Two uprights carry the cracking frame of a nutcracker above its basket. Use the table and the basket's axis as datums; the face towards the axis is at 102 mm.

Two crossbars, 20 mm square, butt against that face, centred at 199 and 270 mm height. Each has a round-edged tenon 9.9 mm wide, 17.9 mm tall and 15.5 mm long. The floor disc lies between 4 and 16 mm height, with its edge at 117 mm. Two 3 × 40 wood screws rise 28 mm above it, 109 mm out and 10 mm apart. Hoops with an inside radius of 122.3 mm pass outside at 21 and 71 mm.

A hard nut puts 400 N of tension and about 15 N m of bending into each upright between the bars. A side push puts 5 N m on its foot. The style is an old wine press, with turned work. Quantity: 6,000 a year.

Mahogany, 20 mm square and 303 mm long, with the grain running up it, fits between the bars' shoulders and the hoops. The crown and two beads are turned first; mortises and foot are then milled in one set-up.

The mortises are 10 × 18 mm and 16 mm deep, with round ends as the cutter leaves them. They keep 5 mm cheeks and 4 mm of wood behind. The beads are 19 mm across. The necks beside them, about 17 mm, are the weak section: 15,000 / 487 = 31 MPa in bending, plus about 2 MPa of tension.

At the foot, a rebate 15.2 mm deep makes a shoulder that stands on the disc. The remaining 4.8 mm runs down past its edge to the table, with 0.2 mm of play. Pilot holes, 2.1 mm across and 29 mm deep, take the wood screws without splitting the shoulder.

The part in CadQuery (millimetres):

```python
"""Post. Stands on the table at z = 0; x = 0 is its own axis, 112 mm from the basket's, and +x is its outer side."""

import cadquery as cq

WALL_R = 122  # from the basket's axis to the post's outer face
BASE_Z = 4
BASE_T = 12
FLOOR_Z = BASE_Z + BASE_T
SEAT_R = 117  # from the basket's axis to the floor disc's edge
FIT = 0.2
SQUARE, EDGE = 20, 1  # the planed stock of posts and bars
CORNER_R = 14  # a turned shape runs out here, past the corners of the square
POST_X = WALL_R - SQUARE / 2
POST_H, CROWN_H, CROWN_FLAT, CROWN_R = 303, 6, 10, 13
POST_BEAD_Z = (159, 239)
POST_BEAD = (19, 16.5, 8, 31)  # bead diameter, neck diameter, neck to neck, whole length
BAR_L = 2 * POST_X - SQUARE
LOWER_Z, UPPER_Z = 199, 270
NECK_R = 2  # the hollow on each side of a bead
MORTISE_W, MORTISE_H, MORTISE_DEPTH = 10, 18, 16  # round-ended slots: their flat cheeks keep the bars from rolling
REBATE = SEAT_R + FIT - BAR_L / 2  # each post stands on the base with this shoulder, and the rest of it runs down to the table
FIX_X, FIX_APART = BAR_L / 2 + 7, 10  # two to a post, one behind the other against rocking
FIX_PLACES = [(x, y) for x in (FIX_X, -FIX_X) for y in (-FIX_APART / 2, FIX_APART / 2)]
FIX_PILOT = 2.1
FIX_PILOT_DEPTH = 29


def bead_waste(at, bead_d, neck_d, width, length):
    """What is turned away to leave a bead between two tapers; x along the piece, y the radius."""
    left, right = (at - width / 2, neck_d / 2), (at + width / 2, neck_d / 2)
    return (
        cq.Sketch()
        .arc(left, (at, bead_d / 2), right)
        .segment(right, (at + length / 2, CORNER_R))
        .segment((at + length / 2, CORNER_R), (at - length / 2, CORNER_R))
        .segment((at - length / 2, CORNER_R), left)
        .assemble()
        .vertices("<Y")
        .fillet(NECK_R)
    )


post = (
    cq.Workplane("XY")
    .box(SQUARE, SQUARE, POST_H, centered=(True, True, False))
    .edges("|Z")
    .fillet(EDGE)
)

for z in POST_BEAD_Z:
    bead = cq.Workplane("ZX").placeSketch(bead_waste(z, *POST_BEAD)).revolve(360, (0, 0, 0), (1, 0, 0))
    post = post.cut(bead)

crown = (
    cq.Workplane("ZX")
    .moveTo(POST_H - CROWN_H, CORNER_R)
    .radiusArc((POST_H, CROWN_FLAT / 2), CROWN_R)
    .lineTo(POST_H, CORNER_R)
    .close()
    .revolve(360, (0, 0, 0), (1, 0, 0))
)
post = post.cut(crown)

mortises = (
    cq.Workplane("YZ", origin=(-SQUARE / 2, 0, 0))
    .pushPoints([(0, LOWER_Z), (0, UPPER_Z)])
    .slot2D(MORTISE_H, MORTISE_W, 90)
    .extrude(MORTISE_DEPTH)
)
rebate = cq.Workplane("XY", origin=(-SQUARE / 2, 0, 0)).box(
    2 * REBATE, SQUARE, FLOOR_Z, centered=(True, True, False)
)
pilots = (
    cq.Workplane("XY", origin=(0, 0, FLOOR_Z))
    .pushPoints([(x - POST_X, y) for x, y in FIX_PLACES[:2]])
    .circle(FIX_PILOT / 2)
    .extrude(FIX_PILOT_DEPTH)
)
post = post.cut(mortises).cut(rebate).cut(pilots)

result = post
```
